The shoulder of a small robot has a service opening at its back, over the cables and a motor. Please design its cover.

Heights are from the table, and x runs rearward from the vertical turning axis. The opening's face passes through x = 60, height 262.5, and falls 39° to the rear. The shoulder's side walls stand 53 mm either side of the middle and its rear wall is at x = 78. Slanting walls cut off the two rear corners, from 27 mm off the middle on the rear wall to x = 60 on the side walls. The cover should carry all of them on. Measured up the slope from the point given, the opening ends at 62 mm and the face round it at 68 mm. Three M3 threaded bosses lie in the face: two 52 mm up the slope from that point and 46 to each side, one 16 mm down the slope on the middle line.

The cables, when slack, may stand up to 11 mm out of the face. The upper arm leans back overhead, so stay below height 309. The cover carries no load, comes off for service and must keep out a 1 mm wire. We need 1,500 a year, from a mould without slides.

ABS, injection moulded with a 2.5 mm wall, gives a light shell that needs no paint.

The outside follows the shoulder's walls upward, leaning slightly inward, and closes with a flat top at height 307 and a sloping back. It stands about 18 mm off the face at its deepest. Under the wall that leaves the cables their 11 mm as far as 52 mm up the slope, and the top passes below the leaning arm. Further up, the flat top comes down to 3 mm off the face at the opening's end, so the 11 mm is missed there. No cover can give it: 11 mm out of the face is height 310 at that end, already over the limit. The cables must be tied down in the shoulder so that their slack stays below the 52 mm line.

The mould opens square to the sloping face, and all walls lean inward from it. Each screw sits in a Ø7 recess that runs out through the rim. The recess is also open in the direction of draw, so it needs no slide, and a driver reaches the head from straight above. The screws clamp the 2.5 mm floor directly onto the casting's bosses.

Inside, walls and recesses meet in 1.25 mm radii, half the wall, to keep corners from cracking.

The model, in build123d:

```python
"""Shoulder rear cover.

The origin lies in the opening's face, on the middle line at x = 60, height 262.5 of the brief.
From there x runs down the slope to the rear, y across and z square out of the face.
HOOD_SIDE and the plan in hood_form are given in the brief's own x and heights.
"""

from functools import partial
from math import acos, atan2, cos, degrees, hypot, pi, radians, sin
from typing import NamedTuple
from build123d import *

REAR = (1, 0, 0)
UP = (0, 1, 0)
NEAR = (0, 0, 1)
CLEARANCE = {3: 3.4, 4: 4.5, 5: 5.5, 6: 6.6, 8: 9, 10: 11}


class Screws(NamedTuple):
    """A pattern of screws on a joint face; grip is the thickness under the heads."""
    points: list
    d: int
    length: int
    grip: float
    standard: str = "ISO4762"
    lock: str = "thread lock"


cover_screws = partial(Screws, lock="nylon patch")  # liquid thread lock would crack ABS


def at(x, y, z, normal=NEAR, turn=0):
    """A work plane; its x lies along X, or along Y where it looks along X."""
    along = Vector(UP) if abs(normal[0]) == 1 else Vector(REAR)
    return Plane((x, y, z), along.rotate(Axis((0, 0, 0), normal), turn), normal)


def slope(x, y, angle):
    """A work plane across the link that looks up and rises to the rear by angle."""
    return Plane((x, y, 0), (*polar(1, angle), 0), (*polar(1, angle + 90), 0))


def polar(r, angle, about=(0, 0)):
    return about[0] + r * cos(radians(angle)), about[1] + r * sin(radians(angle))


def pairs(*points):
    return [(x, way * y) for x, y in points for way in (1, -1)]


def both_edges(*upper):
    """An anticlockwise outline from its upper half, given from rear to front."""
    return [*upper, *((x, -y, r) for x, y, r in upper[::-1] if y)]


def oblong(x0, x1, y0, y1, r):
    return [(x0, y0, r), (x1, y0, r), (x1, y1, r), (x0, y1, r)]


CHEEK_IN = 53
COVER_WALL = 2.5
WELL_ROOT = 0.5
BLOCK_REAR = 78
HOOD_SEAM, HOOD_FALL = (60, 262.5), -39
HOOD_SIDE = [(79, 271), (27, 307), (-10, 307)]
HOOD_SCREWS = cover_screws([*pairs((-52, 46)), (16, 0)], 3, 8, COVER_WALL)
HOOD_FACE = slope(*HOOD_SEAM, HOOD_FALL)


def round_circles(circles, grow=0):
    """The outline drawn taut round circles (x, y, r), anticlockwise; a negative r is a hollow, 0 a sharp corner."""
    ways = [atan2(y2 - y1, x2 - x1) - acos((r1 - r2) / hypot(x2 - x1, y2 - y1))
            for (x1, y1, r1), (x2, y2, r2) in zip(circles, circles[1:] + circles[:1])]
    arcs = []
    for (x, y, r), before, after in zip(circles, ways[-1:] + ways, ways):
        sweep = (after - before) % (2 * pi) - (2 * pi if r < 0 else 0)
        arcs.append([polar(r + grow, degrees(before + sweep * k / 2), (x, y)) for k in range(3)])
    edges = []
    for (_, _, r), arc, following in zip(circles, arcs, arcs[1:] + arcs[:1]):
        edges += [Edge.make_three_point_arc(*arc)] if r else []
        edges.append(Edge.make_line(arc[2], following[0]))
    return Wire(edges)


def round_corners(corners, grow=0):
    """A polygon (x, y, corner radius), anticlockwise, its sides moved out by grow."""
    points, circles = [Vector(x, y) for x, y, _ in corners], []
    for k, (_, _, r) in enumerate(corners):
        a, b = (points[k] - points[k - 1]).normalized(), (points[(k + 1) % len(points)] - points[k]).normalized()
        r = r if a.cross(b).Z > 0 else -r
        centre = points[k] + Vector(a.Y + b.Y, -a.X - b.X) * ((grow - r) / (1 + a.dot(b)))
        circles.append((centre.X, centre.Y, r))
    return round_circles(circles)


def taut(circles):
    return partial(round_circles, circles)


def cornered(corners):
    return partial(round_corners, corners)


def prism(outline, *levels, on=Plane.XY):
    """An outline lofted straight through levels (z, grow); a bare z stands for (z, 0)."""
    levels = [level if isinstance(level, tuple) else (level, 0) for level in levels]
    return on.location * Solid.make_loft([Pos(0, 0, z) * outline(grow) for z, grow in levels], ruled=True)


def bar(corners, start, end, on=Plane.XY):
    """A polygon extruded without draft."""
    return on.location * Solid.extrude(Face(Pos(0, 0, start) * round_corners(corners)), (0, 0, end - start))


def spun(profile, on=Plane.XY):
    """A profile (r, z) revolved about the plane's normal."""
    return on.location * Solid.revolve(Face(Wire.make_polygon([(r, 0, z) for r, z in profile])), 360, Axis.Z)


def placed(location, face):
    return Plane(location * face.location)


def eased(hollow, r):
    """A cover's hollow with its sharp edges above the seam rounded."""
    hollow, normals = hollow.solid(), {}
    for face in hollow.faces():
        for edge in face.edges():
            normals.setdefault(edge, []).append(face.normal_at(edge @ 0.5))
    return hollow.fillet(r, [edge for edge, sides in normals.items() if (edge @ 0.5).Z > 0 and sides[0].get_angle(sides[-1]) > 5])


def wells(screws, d, wall, outward=()):
    """Recesses for the screw heads, or with wall the bosses round them; outward gives the angles at which they open through the rim."""
    r, floor = d / 2 + wall, -2 if wall else screws.grip
    shapes = []
    for k, (x, y) in enumerate(screws.points):
        if k < len(outward):
            shapes.append(prism(taut([(x, y, r), (*polar(12, outward[k], (x, y)), r + 1)]), floor, (42, 1)))
        else:
            shapes.append(spun([(0, floor), (r, floor), (r + 1, 42), (0, 42)], at(x, y, 0)))
    return shapes if wall else [well.fillet(WELL_ROOT, well.faces().sort_by(Axis.Z)[0].edges()) for well in shapes]


def hood_form(wall=0):
    """The shoulder's rear cover carries on the walls of the block under it."""
    level = Plane(HOOD_FACE.location.inverse())
    plan = both_edges((BLOCK_REAR, 27, 3), (60.3, CHEEK_IN - 0.2, 3), (-20, CHEEK_IN - 0.2, 0))
    with BuildPart() as form:
        add(bar([(-10, 230, 0), (79, 230, 0), *((x, y - wall * 1.15, 3 * (x == 27)) for x, y in HOOD_SIDE)], -60, 60, level))
        add(prism(cornered(plan), (230, 0.6 - wall), (320, -2 - wall), on=placed(level.location, at(0, 0, 0, UP))), mode=Mode.INTERSECT)
        add(prism(cornered(oblong(-66, 40, -70, 70, 0)), (-1 if wall else 0, -wall), (40, -wall - 2)), mode=Mode.INTERSECT)
        add(wells(HOOD_SCREWS, 7, wall * 0.8, (90, -90, 0)), mode=Mode.SUBTRACT)
    return form.part


def cover_hollow(form, wall):
    """The bosses blend into the walls with half the wall's thickness."""
    return eased(form(wall), wall / 2)


def cover_holes(screws):
    r = CLEARANCE[screws.d] / 2
    return [spun([(0, -3), (r, -3), (r + 0.15, 4), (0, 4)], at(x, y, 0)) for x, y in screws.points]


form = hood_form
screws = HOOD_SCREWS
cores = ()

with BuildPart() as shell:
    add(form())
    add(cover_hollow(form, screws.grip), mode=Mode.SUBTRACT)
    add([*cover_holes(screws), *cores], mode=Mode.SUBTRACT)

result = shell.part
```
